Design the cup that takes a wearer's thigh, in its silicone liner, and passes 1,226 N and 100 N m to the leg below. Millimetres from the knee centre: x inward, y forward, z up.

Liner's outside, from the scan: z 68, x −22/18, y −8/32; z 165, x −70/61, y −44/84; z 260, x −88/63, y −51/97. The rim may reach z 335 on the outer side; the groin needs 30 less, and the seat bone rests on the rim behind.

A steel anchor is bonded round the lower end. Its face: z 62, x −33/29, y −22/39; z 110, x −69/62, y −45/82. Four M5 tee nuts (flange 14 × 1, barrel 6.5 × 3.5) hold it at (−21, −34, 85), (16, −33, 85), (−3, 67, 83), (−3, 56, 72).

The air valve's seat (spigot 25 × 4, flange 31) sits at (−58, 25, 83), facing out, 10° forward and 24° down.

Sweat; suction must hold. 1,500 yearly, no two alike.

No two sockets are alike, so any mould would serve once. I print this one in PA12 powder straight from the scan and paint it.

The scan sets the inside and the anchor's face sets the outside at the lower end. That leaves a wall of 5 to 6 mm and a 6 mm floor. I carry 5 mm up to z 200, and from there the wall thins to 4 mm below the brim. Over the last 18 mm the brim flares out, 22 mm behind where the seat bone rests and 9 to 12 mm elsewhere, and it ends in a rolled edge so that nothing cuts into the thigh. Toward the groin it dips by 32 mm.

The tee nuts go in from inside. Their flanges lie in 14.4 mm recesses, 3.7 mm under the outer skin, so they stay clear of the liner and clamp solid wall. A local boss gives the air valve a flat seat and a 25.2 mm bore, with 0.1 mm a side for glue.

The model, in CadQuery:

```python
"""Socket."""

import math
import cadquery as cq

SIDES = (-1, 1)


def polar(r, angle):
    return r * math.cos(math.radians(angle)), r * math.sin(math.radians(angle))


SOCKET_ROWS = [(55, -16, 14, -10, 20, 2), (62, -33, 29, -22, 39, 2), (72, -47, 42, -30, 56, 2), (88, -60, 53, -38, 71, 2), (110, -69, 62, -45, 82, 2),
               (135, -73, 64, -48, 86, 2), (165, -75, 66, -49, 89, 2), (200, -83, 66, -51, 95, 2),
               (260, -92, 67, -55, 101, 2.1), (335, -100, 68, -59, 107, 2.2)]
LIMB_ROWS = [(68, -22, 18, -8, 32, 2), (75, -41, 36, -23, 51, 2), (88, -54, 47, -32, 65, 2), (110, -64, 57, -40, 77, 2), (135, -68, 59, -43, 81, 2),
             (165, -70, 61, -44, 84, 2), (200, -78, 61, -46, 90, 2), (260, -88, 63, -51, 97, 2.1), (345, -97, 64, -56, 104, 2.2)]
SOCKET_FOOT = 62
BRIM_FOOT, BRIM_TOP, BRIM_RISE, BRIM_ROLL, BRIM_DIP = 240, 332, 18, 4, 32
BRIM_FLARE = (9, 9, 22, 12)  # outer side, inner side, behind, in front
BOND = 0.2
ARM_SCREWS = [((-21, -34, 85), -108, 22), ((16, -33.3, 85), -70, 20), ((-3, 67.4, 83), 90, 38), ((-3, 56, 72), 90, 52)]  # (point, turn, dip)
TEE_SEAT = -3.7
TEE_BARREL = (6.5, 3.5)
TEE_FLANGE = (14, 1)
AIR_VALVE_AT, AIR_VALVE_TURN, AIR_VALVE_DIP = (-58, 25, 83), 10, 24
AIR_SEAT_D = 31
AIR_SPIGOT_D = 25


def placed(at, turn, tilt):
    return cq.Plane(cq.Location(at, (0, 0, 1), turn) * cq.Location((0, 0, 0), (0, 1, 0), tilt))


ON_SOCKET = placed(AIR_VALVE_AT, -AIR_VALVE_TURN, -90 - AIR_VALVE_DIP)
ON_ARMS = [placed(at, angle, 90 + dip) for at, angle, dip in ARM_SCREWS]


def disc(plane, d, z0, z1):
    return cq.Workplane(plane).workplane(offset=z0).circle(d / 2).extrude(z1 - z0)


def oval(z, x0, x1, y0, y1, fullness, dip=0):
    points = []
    for k in range(32):
        c, s = polar(1, 360 * (k + 5) / 32)
        r = (abs(c) ** fullness + abs(s) ** fullness) ** (-1 / fullness)
        inward = min(max((c + 0.8) / 1.25, 0), 1)
        points.append(cq.Vector((x0 + x1) / 2 + (x1 - x0) / 2 * r * c, (y0 + y1) / 2 + (y1 - y0) / 2 * r * s, z - dip * inward ** 2 * (3 - 2 * inward)))
    return cq.Wire.assembleEdges([cq.Edge.makeSpline(points, periodic=True, parameters=list(range(33)))])


def ovals(rows, wall, count):
    """Ovals at even steps on a smooth skin through the rows; wall moves it inward."""
    steps = [math.hypot(b[0] - a[0], max(abs(v - u) for u, v in zip(a[1:5], b[1:5]))) for a, b in zip(rows, rows[1:])]
    rates = [[(v - u) / h for u, v in zip(a, b)] for a, b, h in zip(rows, rows[1:], steps)]
    slopes = [rates[0], *([2 * p * q / (p + q) if p * q > 0 else 0 for p, q in zip(a, b)] for a, b in zip(rates, rates[1:])), rates[-1]]
    even, wires = [], []
    for i in range(count):
        s, k = i * sum(steps) / (count - 1), 0
        while k < len(steps) - 1 and s > steps[k]:
            s, k = s - steps[k], k + 1
        t, h = s / steps[k], steps[k]
        even.append([(1 + 2 * t) * (1 - t) ** 2 * a + t * (1 - t) ** 2 * h * p + t * t * (3 - 2 * t) * b + t * t * (t - 1) * h * q
                     for a, b, p, q in zip(rows[k], rows[k + 1], slopes[k], slopes[k + 1])])
    for k, row in enumerate(even):
        a, b = even[max(k - 1, 0)], even[min(k + 1, count - 1)]
        sides = [row[i] + wall * math.hypot(1, (b[i] - a[i]) / (b[0] - a[0])) * (1 if i % 2 else -1) for i in range(1, 5)]
        wires.append(oval(row[0], *sides, row[5]))
    return wires


def hull(rows, wall=0, count=20):
    return cq.Workplane(obj=cq.Solid.makeLoft(ovals(rows, wall, count)))


def brim_ovals():
    """Up the inside of the flare, round the rolled edge and down the outside."""
    start, (low, high) = BRIM_TOP - BRIM_RISE, LIMB_ROWS[-2:]
    wall = [(z, 0) for z in range(BRIM_FOOT + 10, start, 10)]
    inside = [(start + BRIM_RISE * sin, 1 - cos, 0) for cos, sin in (polar(1, a) for a in range(0, 91, 15))]
    edge = [(BRIM_TOP - BRIM_ROLL + up, 1, out) for up, out in (polar(BRIM_ROLL, a) for a in (45, 90, 135))]
    outside = [(start + (BRIM_RISE + BRIM_ROLL) * sin - 3 * BRIM_ROLL, 1 - cos, BRIM_ROLL * cos) for cos, sin in (polar(1, a) for a in range(90, 0, -15))]
    wires = []
    for z, share, out in [(*p, 0) for p in wall] + inside + edge + outside + [(*p, BRIM_ROLL) for p in wall[-2::-1]]:
        _, *sides, fullness = (a + (b - a) * (z - low[0]) / (high[0] - low[0]) for a, b in zip(low, high))
        sides = [side + s * (share * flare + out) for side, s, flare in zip(sides, 2 * SIDES, BRIM_FLARE)]
        wires.append(oval(z, *sides, fullness, dip=BRIM_DIP * min((z - BRIM_FOOT) / (wall[-2][0] - BRIM_FOOT), 1)))
    return wires


inside, outside = ([wire for wire in ovals(rows, 0, 28) if wire.Center().z < BRIM_FOOT] for rows in (LIMB_ROWS, SOCKET_ROWS))
boss = disc(ON_SOCKET, AIR_SEAT_D, -10, 0).cut(hull(LIMB_ROWS, -1, 28))
socket = (
    cq.Workplane(obj=cq.Solid.makeLoft(inside + brim_ovals() + outside[::-1]))
    .intersect(cq.Workplane("XY", origin=(0, 0, SOCKET_FOOT)).box(600, 600, 400 - SOCKET_FOOT, centered=(True, True, False)))
    .union(boss)
    .cut(disc(ON_SOCKET, AIR_SEAT_D + 1, 0, 10))
    .cut(disc(ON_SOCKET, AIR_SPIGOT_D + 0.2, -15, 15))
)
for arm in ON_ARMS:
    socket = socket.cut(disc(arm, TEE_BARREL[0] + BOND, TEE_SEAT, 2))
    socket = socket.cut(disc(arm, TEE_FLANGE[0] + 2 * BOND, TEE_SEAT - 6, TEE_SEAT))

result = socket
```
